- Floor of the turning base of a motor-driven desk lamp, indoors. Two a year.
- Datum: turning axis and underside; x forward.
- Below: turntable with M4 nuts at x, y = ±67.
- Above, walls 6.35 thick, with tabs 6.35 deep. At x = ±94.8: tabs 14 long at y = ±66, M3 threads at y = ±80.5. At x = ±123.8: one tab 56 long at y = 0, M3 threads at y = ±40; these walls are 98 long.
- A fixed shaft, 26 across at its foot, rises through the middle.
- A servo case, 62 x 29, hangs down to 1 mm above the underside, x = -82.5 to -20.5. Its two rear posts have M3 threads at x = -87, y = ±8.5.
- A bearing bracket stands on two feet, x = -20 to 16, y = ±19 to ±25, with M3 threads at x = -14 and 8, y = ±22. It presses down with 60 N.
- An M4 spring eye at (0, -33) pulls up with 41 N.
- Room: a 300 mm circle. Keep it light.

The plate has to join four cross walls to a turntable and still leave its middle open for the shaft and the servo. I cut it by laser from 6.35 mm 6061 plate, then drill and tap it in a jig, since two a year pay for no tool.

The ends of the outer walls lie 136 mm from the axis, so the plate is 280 mm across. A 132 mm well clears the shaft, with a bay for the servo's case. Two tongues, 12 mm wide, reach into the well and widen into pads for the bracket's feet.

The spring eye is tapped into one tongue, 33 mm from its root: 41 N x 33 mm / (12 x 6.35² / 6) = 17 MPa, which is little for this alloy.

Slots are 0.2 mm over the walls' tabs. The turntable's bolt holes are 4.8 mm, so that the plate can settle on the shaft's bearing before it is bolted. Two side windows beyond the walls save weight.

The part in CadQuery (millimetres):

```python
"""Lower plate."""

import cadquery as cq

PLATE = 6.35
TAB_PLAY = 0.2  # a slot over its tab
CLEAR = {2: 2.4, 2.5: 2.9, 3: 3.4, 4: 4.5, 5: 5.5}
LARGE = dict(length=62, width=29, nose=15.5, holes=(71, 17))
BASE_D = 280
RACE_D = 132
TURNTABLE_TOP_HOLES = 134
TURNTABLE_BOLT_HOLE = 4.8
MODULE = 1
FIXED_TEETH = 24
SERVO_TEETH = 48
GEAR_CENTRES = MODULE * (FIXED_TEETH + SERVO_TEETH) / 2
INNER_X = 94.8
INNER_HALF = 84
POST_W = 7
OUTER_X = 123.8
OUTER_TAB = 56
OUTER_SCREW_Y = 40
INNER_SCREW_Y = INNER_HALF - POST_W / 2
INNER_TAB, INNER_TAB_Y = 14, 66
LOWER_RIM = 10
TONGUE_W = 12
EYE_AT = (0, -33)
FLOOR_HOLE = (-16, -73.5)
BRACKET_X = (-20, 16)
BRACKET_HALF = 25
BRACKET_WALL = 6
BRACKET_SCREW_X = (-14, 8)
BOTH = (-1, 1)


def square(pitch_x, pitch_y=None):
    pitch_y = pitch_x if pitch_y is None else pitch_y
    return sorted({(i * pitch_x / 2, j * pitch_y / 2) for i in BOTH for j in BOTH})


def case_middle(servo):
    return servo["nose"] - servo["length"] / 2


def flange_holes(servo):
    return [(case_middle(servo) + x, y) for x, y in square(*servo["holes"])]


def rounded_block(length, width, radius, at):
    return cq.Workplane("XY").center(*at).rect(length, width).extrude(PLATE).edges("|Z").fillet(radius)


def wall_screws():
    return square(2 * INNER_X, 2 * INNER_SCREW_Y) + square(2 * OUTER_X, 2 * OUTER_SCREW_Y)


def bracket_screws():
    return [(x, i * (BRACKET_HALF - BRACKET_WALL / 2)) for x in BRACKET_SCREW_X for i in BOTH]


def base_servo_holes():
    return [(x - GEAR_CENTRES, y) for x, y in flange_holes(LARGE)]


foot_y = BRACKET_HALF - BRACKET_WALL / 2
side_windows = (
    cq.Workplane("XY")
    .circle(BASE_D / 2 - LOWER_RIM)
    .extrude(PLATE)
    .cut(cq.Workplane("XY").rect(BASE_D, 2 * INNER_HALF).extrude(PLATE))
    .edges("|Z")
    .fillet(1.5)
)

well = (
    cq.Workplane("XY")
    .circle(RACE_D / 2)
    .extrude(PLATE)
    # the base servo hangs in here
    .union(rounded_block(LARGE["length"] + 1, LARGE["width"] + 1, 1, (case_middle(LARGE) - GEAR_CENTRES, 0)))
)
for i in BOTH:  # tongues that carry the servo bracket and the elbow spring
    tongue = cq.Workplane("XY").center(0, i * (foot_y + RACE_D / 4)).rect(TONGUE_W, RACE_D / 2).extrude(PLATE)
    foot = rounded_block(
        BRACKET_X[1] - BRACKET_X[0] - 1, BRACKET_WALL + 3, 2, (sum(BRACKET_X) / 2 + 0.5, i * (foot_y + 1))
    )
    well = well.cut(tongue).cut(foot)

plate = (
    cq.Workplane("XY")
    .circle(BASE_D / 2)
    .extrude(PLATE)
    .cut(side_windows)
    .cut(well)
    .pushPoints(square(2 * INNER_X, 2 * INNER_TAB_Y))
    .rect(PLATE + TAB_PLAY, INNER_TAB + TAB_PLAY)
    .cutThruAll()
    .pushPoints(square(2 * OUTER_X, 0))
    .rect(PLATE + TAB_PLAY, OUTER_TAB + TAB_PLAY)
    .cutThruAll()
    .pushPoints(wall_screws() + bracket_screws() + base_servo_holes()[:2] + [FLOOR_HOLE])
    .circle(CLEAR[3] / 2)
    .cutThruAll()
    .pushPoints(square(TURNTABLE_TOP_HOLES))
    .circle(TURNTABLE_BOLT_HOLE / 2)
    .cutThruAll()
    .pushPoints([EYE_AT])
    .circle(4 / 2)
    .cutThruAll()
)

result = plate
```
